The zoom control of a hand-held camera grip is a small bright wheel on its side, which a thumb or finger turns and also presses. It drives a rotary encoder with a push switch: from the encoder's face as datum, a hexagon socket 2 mm across flats runs 2.25 mm inward, the encoder's closed floor lies 2.5 mm inward and the circuit board 2.8 mm, and a press moves the socket in by 0.25 mm. Outward, the grip's wall has a 4.3 mm hole on the same axis; round it is a recess 10.3 mm across with its floor at 2.9 mm, and the wall's outer face is at 4.4 mm. The wheel goes on last, from outside, with nothing behind it to fasten to. Half a million are made a year.

Only a push from outside can fit this wheel, so its shaft has to hold itself. The hexagon is 1.96 mm across flats and slides in freely. Six small ribs on its flats stand 0.1 mm proud of the socket on each side and crush as it goes home. Both hold only for bare ABS: plating adds about 0.03 mm a side, which would bring the hexagon to 2.02 mm, too big for its socket, and put a metal skin on the ribs. So the stem with its hexagon and ribs is a pin of its own in bare ABS, glued into the head after plating. Each has its own mould: the program ends in the head, and builds the pin in its place beside it, as pin.part.

The head is moulded in plating-grade ABS and chromed, which gives a metal look at little weight on the encoder. It is 13.5 mm across, with 36 flutes 0.3 mm deep for grip. A 3.6 mm stem runs through the 4.3 mm hole.

Its underside stands 0.5 mm off the wall, twice the switch's travel, so a press never bottoms on the grip. The hexagon's tip ends 0.6 mm over the board, and so 0.3 mm over the encoder's floor, for the same reason. A press leaves 0.05 mm there, so the hexagon's length of 2.2 mm may come out shorter but not longer. The head is hollow, with a rim 1.2 mm thick at its edge and a top of 1.4 mm, as a solid knob would sink and show it under chrome.

A solid stem moulded on the head would do that too: 3.7 mm thick where it meets the 1.4 mm top, it would sink the middle of the chromed face. So the pin stands in a collar under the top, which ends level with the rim; its wall is 0.7 mm at the root, half the top's. The bore leaves 0.08 mm round the pin, 0.03 mm for plating and 0.05 mm for glue. A drop of epoxy goes into the bore first, so that the air leaves ahead of it, and the pin is pushed home against the top, which then takes each press.

CAD program (CadQuery, mm):

```python
"""Side wheel: a chromed head, and a pin in bare ABS that is glued into it after plating.
The pin's hexagon turns the encoder, and its shoulder pushes the switch; six crush ribs keep it in.
z points out of the grip; the encoder's face, the brief's datum, is at z = 13.7."""

import math
import cadquery as cq

DRAFT = 1.0
PCB_T = 0.8
WHEEL_D = 13.5
WHEEL_Y = (18.6, 24.5)
WHEEL_FLUTES = 36
WHEEL_STEM = 3.6
SIDE_Y = 10.1
ENCODER_SIZE = (7.5, 2.8)
COLLAR_WALL = 0.7  # at its root, half the top's thickness, so that the chromed face doesn't sink
PLATING = 0.03
GLUE = 0.05


def taper(height, angle=DRAFT):
    return abs(height) * math.tan(math.radians(angle))


def polar(r, a):
    return r * math.cos(math.radians(a)), r * math.sin(math.radians(a))


def peg(d, z0, z1, draft=DRAFT):
    """A round boss or core pin, d across at z0, narrowing towards z1."""
    return cq.Solid.makeCone(
        d / 2,
        d / 2 - taper(z1 - z0, draft),
        abs(z1 - z0),
        cq.Vector(0, 0, z0),
        cq.Vector(0, 0, z1 - z0),
    )


(low, high), r, board = WHEEL_Y, WHEEL_D / 2, SIDE_Y + PCB_T


def flutes(z, t):
    points = [polar(r - t - 0.3 * (k % 2), 180 * k / WHEEL_FLUTES) for k in range(2 * WHEEL_FLUTES)]
    return cq.Wire.makePolygon([cq.Vector(x, y, z) for x, y in points], close=True)


wheel = (
    cq.Workplane("XZ")
    .polyline([(0, low), (r - 0.5, low), (r - 0.45, low + 1.2), (r - 0.5, high - 0.3), (r - 0.9, high), (0, high)])
    .close()
    .revolve(360, (0, 0, 0), (0, 1, 0))
    .union(cq.Workplane(obj=cq.Solid.makeLoft([flutes(low + 1.2, 0), flutes(high - 0.6, 0.06)], True)))
    .cut(cq.Workplane(obj=peg(WHEEL_D - 3.4, low, high - 1.4)))
)

# the pin's collar; its bore has the pin's taper, with room for plating and glue
collar = peg(WHEEL_STEM + 2 * COLLAR_WALL, high - 1.3, low, draft=0.5)
bore = peg(WHEEL_STEM + 2 * (PLATING + GLUE), board + ENCODER_SIZE[1], high - 1.4, draft=0.5)
wheel = wheel.union(cq.Workplane(obj=collar)).cut(cq.Workplane(obj=bore))

# the head alone; the pin is a piece of its own
result = wheel
```
